Design the small gear of a compound that runs on a fixed, hardened pin of 2 mm in a servo gearbox.

Two thrust faces, 5.0 mm apart, hold it along the pin; the lower one is the datum. It drives a 35-tooth wheel at 3.5:1: module 0.4, 20°, profile shift -0.4, axis 9 mm away, teeth from 2.6 to 4.9 mm above datum. It is itself driven by a bell-shaped wheel with a roof 2 mm thick, which must be fixed to its lower end and end below 2.3 mm.

Torque reaches 0.4 N m at stall, in both directions, and free speed is 1,080 rpm. Play on the pin shows at the servo's arm, but the gear must still slip on by hand after the bell is fixed to it. Grease only. Yearly need: 10,000.

3.5:1 against 35 teeth gives 10, with a shift of +0.4 to match the wheel and to keep the roots nearly free of undercut. The tips are topped to 5.04 mm diameter so that they do not end in a brittle edge. At stall a tooth carries 0.4 / 0.002 = 200 N, so I use 16MnCr5, hobbed and case-hardened.

Between root and bore 0.65 mm of steel remains, too little for a key or a cross pin. Instead the same teeth run on through the lower 2 mm, turned down to 4.7 mm, and are pressed into a toothed hole in the bell. That stub stays soft, so it yields a little in the press and does not crack.

The bore is reamed to 2.03 mm. Pressing on the bell closes it slightly, and the 0.03 mm leaves it free on the pin. It costs some play at the arm. Length is 4.8 mm, for 0.2 mm of end float, and both ends of the bore have a 0.3 mm lead-in.

CAD program (CadQuery, mm):

```python
"""Second pinion. z = 0 is its lower end, 0.1 above the datum at mid-float; heights named _Z are above the servo's base."""

import math
import cadquery as cq

LEAD_IN, FINE_CHAMFER = 0.3, 0.15


class Gear:
    def __init__(self, module, teeth, shift, thinning):  # a mesh's backlash is the sum of its two thinnings
        self.module, self.teeth, self.shift, self.thinning = module, teeth, shift, thinning


SLOW_THINNING = 0.01
SECOND_PINION = Gear(0.4, 10, 0.4, SLOW_THINNING)
PRESSURE_ANGLE = 20
TOPPING = 0.1  # modules off a pinion's tips, which leaves them 0.4 modules wide
END_FLOAT = 0.05  # the gear has four times this in all
PRESS = 0.02
SECOND_PIN_D = 2
PIN_PLAY = 0.03  # in the pinions as reamed, before their wheels are pressed on
BELL_ROOF = 2
TRAIN_TOP_Z = 33.9
SECOND_STUB_D = 4.7
TOWER_Z = 28.8
BUSH_FLANGE_H = 0.2
SECOND_Z = TOWER_Z + BUSH_FLANGE_H + 2 * END_FLOAT
SECOND_PINION_H = TRAIN_TOP_Z - SECOND_Z


def tip_diameter(gear):
    return gear.module * (gear.teeth + 2 + 2 * gear.shift - (2 * TOPPING if gear.shift > 0 else 0))


def root_diameter(gear):
    return gear.module * (gear.teeth - 2.5 + 2 * gear.shift)


def flank(gear, tip):
    """One involute flank from root to tip, as (radius, degrees from the middle of the tooth)."""
    pressure = math.radians(PRESSURE_ANGLE)
    base = gear.module * gear.teeth / 2 * math.cos(pressure)
    thickness = gear.module * (math.pi / 2 + 2 * gear.shift * math.tan(pressure)) - gear.thinning
    low, high = root_diameter(gear) / 2, tip / 2

    def half_angle(radius):
        roll = math.acos(min(base / radius, 1))
        return math.degrees(thickness / (gear.module * gear.teeth) + math.tan(pressure) - pressure - math.tan(roll) + roll)

    return [(r, half_angle(r)) for r in (low + (high - low) * k / 6 for k in range(7))]


def polar(radius, angle):
    return radius * math.cos(math.radians(angle)), radius * math.sin(math.radians(angle))


def teeth(gear, tip):
    """The toothed outline, with a tooth on +x."""
    side, pitch = flank(gear, tip), 360 / gear.teeth
    root_r, root_angle = side[0]
    outline = cq.Workplane("XY").moveTo(*polar(root_r, -root_angle))
    for middle in (k * pitch for k in range(gear.teeth)):
        rising = [polar(r, middle - a) for r, a in side]
        falling = [polar(r, middle + a) for r, a in reversed(side)]
        outline = (
            outline.spline(rising[1:], includeCurrent=True)
            .threePointArc(polar(side[-1][0], middle), falling[0])
            .spline(falling[1:], includeCurrent=True)
            .threePointArc(polar(root_r, middle + pitch / 2), polar(root_r, middle + pitch - root_angle))
        )
    return outline.close()


def pinion_outline(gear, height, stub_d, stub_h, bevel):
    """The turned outside of a pinion from z = 0. Its teeth are turned down to a stub where a wheel is pressed on."""
    tip, stub = tip_diameter(gear) / 2, stub_d / 2
    return [(stub - LEAD_IN, 0), (stub, LEAD_IN), (stub, stub_h), (tip, stub_h), (tip, height - bevel), (tip - bevel, height)]


def running_bore(pin_d, height):
    """The inner side of a section that slides over a pin, from the top down, with a lead-in at each end."""
    bore = (pin_d + PIN_PLAY) / 2
    return [(bore + LEAD_IN, height), (bore, height - LEAD_IN), (bore, LEAD_IN), (bore + LEAD_IN, 0)]


gear = SECOND_PINION
height = SECOND_PINION_H
pin_d = SECOND_PIN_D
stub_d = SECOND_STUB_D
stub_h = BELL_ROOF
bevel = FINE_CHAMFER

result = (
    cq.Workplane("XZ")
    .polyline(pinion_outline(gear, height, stub_d, stub_h, bevel) + running_bore(pin_d, height))
    .close()
    .revolve(360, (0, 0, 0), (0, 1, 0))
    .intersect(teeth(gear, tip_diameter(gear) + PRESS).extrude(height))
)
```
